A thumb drive hangs under a 2 mm plate with a slot 57 mm long and 5 mm wide, and is clamped by an M4 bolt and a 9 mm washer on top; this piece guides it along the slot for 40 mm and stops it from twisting. Measured from the bolt's axis along the slot, it may reach 7 mm one way and 10 mm the other inside the slot, and below the plate it is let into a printed nylon post about 12 mm wide. With the servo stalled, the thumb twists the unit about the bolt with up to 1.1 N m, in both directions; 20 are needed a year.

Friction under one hand-tightened nut can't be trusted with 1.1 N m that keeps reversing, so the slot's flanks must take it. Printed nylon would be too loose and would wear, so I mill the key from 6061-T6.

It has two tongues in line, one on each side of the bolt. They are 4.96 mm wide, which leaves 0.04 mm in the slot. Together they span 17 mm, so the slot leaves exactly 40 mm of travel. Their straight flanks span 12 mm, and 1.1 N m makes about 92 N there.

The tongues are 1.8 mm high in a 2 mm plate. The washer therefore clamps the plate and never sits on the key.

Below them is a flange 10 × 25 mm and 2 mm thick, which spreads the twist into the post's nylon and gives area for bonding. A 4.3 mm hole passes the bolt. The outer tongue ends are full rounds, like the slot's ends, and so stop the travel cleanly.

The part in build123d (millimetres):

```python
"""Slot key. Bonded into the thumb post. Its tongues run in the milled slot with 0.04 of play, and take the servo's torque off the wing nut."""

from math import asin, atan2, cos, degrees, hypot, pi, sin
from build123d import *

RUN = 0.04
SLOT_W = 5
BOLT_Y = 19
TONGUE_Y, TONGUE_H, TONGUE_GAP, KEY_W, KEY_Y, KEY_T = (12, 29), 1.8, 5, 10, (6, 31), 2         # the slot key
X = Vector(1, 0, 0)
Y = Vector(0, 1, 0)
SIDE_VIEW = Plane(origin=(0, 0, 0), x_dir=X, z_dir=-Y)      # sketch in x and z


def course(circles, closed=True):
    """Tangents and arcs round circles (x, y, r), which lie to the left of the way, or to the right if r is negative.
    Each item is (start, end, centre, turn); a straight has no centre."""
    tangents = []
    for (x0, y0, r0), (x1, y1, r1) in zip(circles, [*circles[1:], *circles[:closed]]):
        a = atan2(y1 - y0, x1 - x0) - asin((r1 - r0) / hypot(x1 - x0, y1 - y0))
        tangents.append(((x0 + r0 * sin(a), y0 - r0 * cos(a)), (x1 + r1 * sin(a), y1 - r1 * cos(a)), a, (x1, y1, r1)))
    items = []
    for (start, end, a, (x, y, r)), after in zip(tangents, [*tangents[1:], tangents[0] if closed else None]):
        items.append((start, end, None, 0))
        if after and r:
            items.append((end, after[0], (x, y), (after[2] - a) % (2 * pi) if r > 0 else -((a - after[2]) % (2 * pi))))
    return items


def edges_of(items):
    return [Edge.make_line(a, b) if not c else
            Edge.make_three_point_arc(a, Vector(c) + (Vector(a) - Vector(c)).rotate(Axis.Z, degrees(turn) / 2), b) for a, b, c, turn in items]


def round_circles(circles):
    """The face inside a string laid anticlockwise round the circles."""
    return Face(Wire(edges_of(course(circles))))


def corner_circles(corners):
    """The circles that round the corners (x, y, radius) of an anticlockwise polygon."""
    circles = []
    for before, (x, y, r), after in zip([corners[-1], *corners], corners, [*corners[1:], corners[0]]):
        a, b = atan2(y - before[1], x - before[0]), atan2(after[1] - y, after[0] - x)
        r *= 1 if sin(b - a) > 0 else -1
        circles.append((x - r * (sin(a) + sin(b)) / (1 + cos(b - a)), y + r * (cos(a) + cos(b)) / (1 + cos(b - a)), r))
    return circles


def rounded(*corners):
    return round_circles(corner_circles(corners))


def oblong(xs, ys, r=0):
    return [(xs[0], ys[0], r), (xs[1], ys[0], r), (xs[1], ys[1], r), (xs[0], ys[1], r)]


def pad(sketch, span, plane=Plane.XY, mode=Mode.ADD):
    """Extrudes a sketch between two levels over a plane; over SIDE_VIEW the levels are values of y."""
    low, high = (-span[1], -span[0]) if plane is SIDE_VIEW else span
    extrude(plane.offset(low).location * sketch, high - low, dir=plane.z_dir, mode=mode)


TONGUE_R = (SLOT_W - RUN) / 2
KEY_OUTLINE = oblong((-KEY_W / 2, KEY_W / 2), [y - BOLT_Y for y in KEY_Y], 2)
TONGUES = [[(0, TONGUE_Y[0] - BOLT_Y + TONGUE_R, TONGUE_R), (TONGUE_R - 0.3, -TONGUE_GAP / 2 - 0.3, 0.3), (0.3 - TONGUE_R, -TONGUE_GAP / 2 - 0.3, 0.3)],
           [(0, TONGUE_Y[1] - BOLT_Y - TONGUE_R, TONGUE_R), (0.3 - TONGUE_R, TONGUE_GAP / 2 + 0.3, 0.3), (TONGUE_R - 0.3, TONGUE_GAP / 2 + 0.3, 0.3)]]

with BuildPart() as part:
    pad(rounded(*KEY_OUTLINE), (-KEY_T, 0))
    for tongue in TONGUES:
        pad(round_circles(tongue), (0, TONGUE_H))
    Hole(4.3 / 2)

result = part.part
```
